We need a shaft to carry drive from the middle of a crawler's rear axle out to the gear above one wheel. Measure outward from the truck's centre line. The locked ring gear has a D-shaped socket, 3.1 mm round with its flat 1.05 mm from the axis, open from 0.5 to 8.5 mm. Two bearings of 3 mm bore sit at 48.6 to 51.6 and 56.5 to 59.5 mm. Between them runs a pinion with the same D-shaped bore. The cover closes the space at 59.75 mm. Both flats face the same way. The shaft is slid in from outside, through the inner bearing and the tube into the socket, and has to float endwise. Peak torque with the wheel jammed is 0.68 Nm. Quantity: 6,000 a year.

Everything on this shaft has a bore of 3 or 3.1 mm and it goes in from one end, so it is one plain diameter: 2.99 mm ground bar, 58.4 mm long, with small chamfers. It lies from 1.0 to 59.4 mm, which leaves 0.5 mm at the inner end and 0.35 mm at the cover.

A milled flat, 1 mm from the axis, drives each end. The inner one is 9 mm long and runs past the socket's mouth. The outer one starts at 51.6 mm, where the inner bearing ends, so that bearing sits on a full round.

The flatted section is the weak one. Taking the 2.5 mm circle inside it, 0.68 Nm gives about 220 MPa in torsion. Mild steel yields in shear near 140 MPa, so I use 42CrMo4, quenched and tempered to a yield of 900 MPa, which is near 520 MPa in shear, and blackened against damp. Soft-annealed bar would have next to no margin.

The model, in FreeCAD:

```python
"""Rear half shaft. z runs outward from its inner end, which lies 1 mm from the truck's centre line."""

import FreeCAD as App
import Part
from FreeCAD import Vector

R683 = (3, 7, 3)
SHAFT_D = 2.99
FLAT_AT = 1
PORTAL_PAD = 51.6
PORTAL_ROOF = 56.5
SHAFT_IN = 1

UPPER_END = PORTAL_ROOF + R683[2] - 0.1
SPOOL_FLAT = 9
REAR_SHAFT = UPPER_END - SHAFT_IN

r = SHAFT_D / 2
shaft = Part.makeCylinder(r, REAR_SHAFT)
shaft = shaft.makeChamfer(0.2, [e for e in shaft.Edges if isinstance(e.Curve, Part.Circle)])

outer_flat = PORTAL_PAD - SHAFT_IN
shaft = shaft.cut(Part.makeBox(2 - FLAT_AT, 4, SPOOL_FLAT, Vector(FLAT_AT, -2, 0)))
shaft = shaft.cut(Part.makeBox(2 - FLAT_AT, 4, REAR_SHAFT - outer_flat, Vector(FLAT_AT, -2, outer_flat)))

result = shaft
Part.show(result)
```
